This is the pressure tube of a small air cylinder. It joins two aluminium end covers permanently, and a piston runs inside it.

1. The covers' facing shoulders are 43 mm apart. From each, a 19.96 mm spigot reaches 8 mm into the tube.
2. Measured from its shoulder, each spigot has a holding groove: diameter 19.1 mm at 0, 18.6 at 0.8, 19.6 from 1.6 to 2.2, and 19.96 at 2.5.
3. A 1 mm O-ring sits on an 18.5 mm diameter, 4.2 to 5.5 mm from the shoulder. It needs about 25% squeeze.
4. The piston seal is 20.55 mm outside when free and must enter undamaged.
5. The tube holds 15 bar while the covers are pushed apart with 396 N.
6. The covers must be free to turn into line before the joint is closed.
7. The outside stays within 25 mm. It is wiped damp.
8. We need 5,000 a year.

A permanent joint that leaves the covers free to turn until the last moment suits a tube whose ends are rolled into the grooves. Drawn stainless 304 is ductile enough for that and stands damp wiping.

The honed bore is 20 mm, which leaves the O-ring 0.75 mm, or 25% squeeze. The outside is 21.3 mm, a 0.65 mm wall. Hoop stress at 15 bar is 1.5 x 20 / 1.3 = 23 MPa.

Each end follows the cover's groove down to 18.6 mm. The flank behind that point rises 0.5 mm in 0.8, so 396 N spreads the lip with 634 N: 634 / (2π x 0.87 mm²) = 116 MPa mean hoop stress. The end butts on the shoulder, which fixes the length.

Rolling uses up length, so the tube is cut at 43.7 mm to finish at 43. Before rolling, each mouth opens to 20.9 mm and tapers to the bore over 1.3 mm, so the 20.55 mm seal slides in without meeting a sharp edge.

The model, in build123d:

```python
"""Barrel. Drawn tube; both ends are rolled into the covers' grooves, while the covers are pressed against them.

The axis is Z, with z = 0 at half length; ROLLED and CRIMP give (diameter, distance from the cover's shoulder).
"""

from math import hypot
from build123d import *

BORE = 20
STROKE = 10
BODY = 62 + STROKE  # over the outer shoulders of both covers
PLAY = 0.04  # comes off each shaft that slides or slips in
COVER_L = 14.5
SPIGOT_D = BORE - PLAY
BARREL_D, BARREL_L = 21.3, BODY - 2 * COVER_L  # its ends butt on the covers
BARREL_MOUTH, LEAD_IN = 20.9, 1.3  # 19 degrees a side, and wider than the seals
ROLLED = [(19.5, 0), (19.5, 0.6), (20.9, 1.3), (20.9, 2), (BARREL_D, 2.3)]
CRIMP = [(19.1, 0), (18.6, 0.8), (19.6, 1.6), (19.6, 2.2), (SPIGOT_D, 2.5)]  # a vee that holds both ways
DRAW_IN = sum(hypot((b[0] - a[0]) / 2, b[1] - a[1]) for a, b in zip(ROLLED, ROLLED[1:])) - ROLLED[-1][1]
TUBE_L = round(BARREL_L + 2 * DRAW_IN, 1)  # before rolling


def turned(outline, mode=Mode.ADD, plane=Plane.XY):
    """Revolves an outline of (diameter, z) about the plane's normal."""
    with BuildSketch(Plane(plane.origin, plane.x_dir, -plane.y_dir), mode=Mode.PRIVATE) as half:
        Polygon(*[(d / 2, z) for d, z in outline], align=None)
    revolve(half.sketch, Axis(plane.origin, plane.z_dir), mode=mode)


def solid(outline):
    """Closes an outline on the axis."""
    return [(0, outline[0][1]), *outline, (0, outline[-1][1])]


def flipped(outline, z=0):
    """An outline that runs backward from z."""
    return [(d, z - along) for d, along in outline[::-1]]


rolled = True

half, outside, inside = BARREL_L / 2, ROLLED, [*CRIMP[:-1], (BORE, CRIMP[-1][1])]
if not rolled:
    half, outside, inside = TUBE_L / 2, [(BARREL_D, 0)], [(BARREL_MOUTH, 0), (BORE, LEAD_IN)]
with BuildPart() as barrel:
    for end, mode in ((outside, Mode.ADD), (inside, Mode.SUBTRACT)):
        turned(solid([(d, z - half) for d, z in end] + flipped(end, half)), mode)

result = barrel.part
```
